This is the dummy engine on the left shoulder of a toy helicopter. It also hides the root of a small moving arm and stops that arm.

Coordinates: x aft from the rotor's axis, y out from the middle, z up from the floor.

The body offers a shelf from x 11 to 26, reaching out to y 28.5, with its top at z 74 and 3 mm thick. It has two 2.6 mm holes at y 25, x 14.5 and x 22.5. Behind x 28.6 the body's own shoulder begins. The fairing under the rotor ends at y 15.5. Beside it, at y 16, the body's skin comes up to about z 77. A folded pod lies against the outside at y 32.

The arm's heel comes up at x 1.5, y 22 and has to meet a ceiling at z 82.6. It brings only the arm's own weight.

A child may get a nail under the edge: allow for a pull of 70 N. Make 200,000 a year.

An arched ABS moulding, open below and at both ends, spans the gap from y 16 to 31.6. It leaves 0.4 mm to the pod, and about the same to the shoulder behind. Its top is at z 84.4, and a total depth of 1.8 mm puts the ceiling at 82.6, where the arm's heel stops.

The hem is stepped. The inner edge ends at z 78.4, above the body's skin, while the outer skirt goes down to z 70 and hides the shelf.

Two 5.6 mm posts stand on the shelf and end in 4 mm pegs, 4.9 mm long, cemented into the holes. Both are cored 2 mm from below against sink marks. Screws would show on top. At 70 N straight above the pegs the cement carries 70 / (2 × π × 4 × 4.9) = 0.6 MPa on average. But a nail under the front rim, at x -3.2, levers the cover about the rear peg, and the front peg takes 70 × (22.5 + 3.2) / (22.5 - 14.5) = 225 N. That is 225 / (π × 4 × 4.9) = 3.7 MPa in the cement and 225 / (π × (4² - 2²) / 4) = 24 MPa in the peg, about half of what ABS yields at. Pegs of 2.5 mm, to suit the 2.6 mm holes and the 3 mm shelf, would carry 225 / (π × 2.5² / 4) = 46 MPa, about where ABS yields, and 225 / (π × 2.5 × 2.9) = 9.9 MPa in their cement.

The same pull twists the shelf. The body's designer is therefore asked to make it 5 mm thick, with its top raised to z 76 and 4.1 mm holes. Its underside stays at z 71, behind the skirt. The cover is drawn to that shelf and doesn't fit the one at z 74. The joint is to be tested, with the pull at the front rim too.

The panels are sunk 0.3 mm, so the front rim and the skirt stand proud. Two panel lines are sunk 0.6 mm and leave 1.2 mm of wall.

CAD program (CadQuery, mm):

```python
"""Left engine cover, in its place on the toy. The left side is -y, so the brief's y is negative here."""

import math
import cadquery as cq

DRAFT = 0.7
POST = 5.6
PEG = 4  # a nail under the front rim puts 225 N on the front one
CORE = 2  # up through peg and post, against sink marks

GROOVE = 0.9
SHELF_Z = 76  # height and thickness as asked of the body's designer, with 4.1 mm holes
SHELF_T = 5
ENGINE_PEGS = (14.5, 22.5)
ENGINE_PEG_Y = 25
ENGINE, ENGINE_IN, ENGINE_OUT, ENGINE_LOW, ENGINE_HEM, ENGINE_TOP, ENGINE_RIM, ENGINE_SEAMS = (-3.2, 28.2), 16, 31.6, 69.5, 78.4, 84.4, 2.6, (5, 13)
ENGINE_SKIRT, ENGINE_NOTCH = 75.8, 3.4
FAR = 200


def level(z):
    return cq.Workplane("XY", origin=(0, 0, z))


def tapered_pegs(z, spots, d, depth):
    """Round bosses or holes, d across at height z, narrowing by the draft. A negative depth goes down."""
    height = abs(depth)
    way = cq.Vector(0, 0, math.copysign(1, depth))
    peg = cq.Solid.makeCone(d / 2, d / 2 - height * math.tan(math.radians(DRAFT)), height, cq.Vector(0, 0, 0), way)
    return level(z).pushPoints(spots).eachpoint(lambda loc: peg.moved(loc), True)


def flank(foot, crest, low, rise, lean, full):
    """One side of a section like a tunnel, from foot to crest. Fullness 0.55 is an ellipse, 1 nearly square."""
    return [
        (-foot, low),
        (-(foot + lean * rise * full), low + rise * full),
        (-(crest + (foot + lean * rise - crest) * full), low + rise),
        (-crest, low + rise),
    ]


def engine_arch(x0, x1, wall):
    """A length of the engine cover's arch, wall inside its skin."""
    past = 1 if wall > 0 else 0
    low = ENGINE_LOW - past
    rise = ENGINE_TOP - wall - low
    crest = (ENGINE_IN + ENGINE_OUT) / 2
    inner = flank(ENGINE_IN + wall, crest, low, rise, 0.02, 0.85)
    outer = flank(ENGINE_OUT - wall, crest, low, rise, -0.02, 0.8)
    return (
        cq.Workplane("YZ", origin=(x0, 0, 0))
        .bezier(inner)
        .bezier(outer)
        .moveTo(*inner[0])
        .lineTo(*outer[0])
        .wire()
        .extrude(x1 - x0)
    )


ENGINE_ENDS = [(ENGINE[0] - 0.2, ENGINE_LOW - 10), (ENGINE[1] + 0.2, ENGINE_LOW - 10), (ENGINE[1] - 0.2, ENGINE_TOP + 1), (ENGINE[0] + 0.2, ENGINE_TOP + 1)]
ENGINE_HEM_LINE = [(0, 0), (0, ENGINE_HEM), (-ENGINE_IN - 4, ENGINE_HEM), (-ENGINE_OUT + 2.6, ENGINE_HEM), (-ENGINE_OUT + 2.2, ENGINE_LOW + 0.5), (-FAR, ENGINE_LOW + 0.5), (-FAR, 0)]

spots = [(x, -ENGINE_PEG_Y) for x in ENGINE_PEGS]
notch = (ENGINE_SEAMS[1] + GROOVE / 2, ENGINE_SKIRT - 0.6)

# raised, with a round notch in which the rear panel line ends
skirt = (
    engine_arch(ENGINE[0], ENGINE[1] + 1, 0)
    .intersect(cq.Workplane("XY").box(2 * FAR, 2 * FAR, ENGINE_SKIRT, centered=(True, True, False)))
    .cut(
        cq.Workplane("XZ")
        .center(notch[0], notch[1] + 1)
        .slot2D(2 + ENGINE_NOTCH, ENGINE_NOTCH, 90)
        .extrude(ENGINE_OUT + 1)
    )
)

cover = engine_arch(ENGINE[0] + ENGINE_RIM, ENGINE_SEAMS[0], 0.3)
for start, end in zip([x + GROOVE for x in ENGINE_SEAMS], (ENGINE_SEAMS[1], ENGINE[1] + 1)):
    cover = cover.union(engine_arch(start, end, 0.3))
for x in ENGINE_SEAMS:  # panel lines
    cover = cover.union(engine_arch(x, x + GROOVE, 0.6))
cover = (
    cover
    .union(engine_arch(ENGINE[0] - 1, ENGINE[0] + ENGINE_RIM, 0))  # the intake's rim
    .union(skirt)
    .cut(engine_arch(ENGINE[0] - 2, ENGINE[1] + 2, 1.8))
    .intersect(cq.Workplane("XZ").polyline(ENGINE_ENDS).close().extrude(FAR, both=True))
    .cut(cq.Workplane("YZ").polyline(ENGINE_HEM_LINE).close().extrude(FAR, both=True))
    # from just inside the roof, below the floor of the panel line
    .union(tapered_pegs(ENGINE_TOP - 1.7, spots, POST, SHELF_Z - ENGINE_TOP + 1.7))
    .union(level(SHELF_Z).pushPoints(spots).circle(PEG / 2).extrude(-SHELF_T + 0.1))
    .cut(tapered_pegs(SHELF_Z - SHELF_T, spots, CORE, ENGINE_TOP - 2.4 - SHELF_Z + SHELF_T))
)

result = cover
```
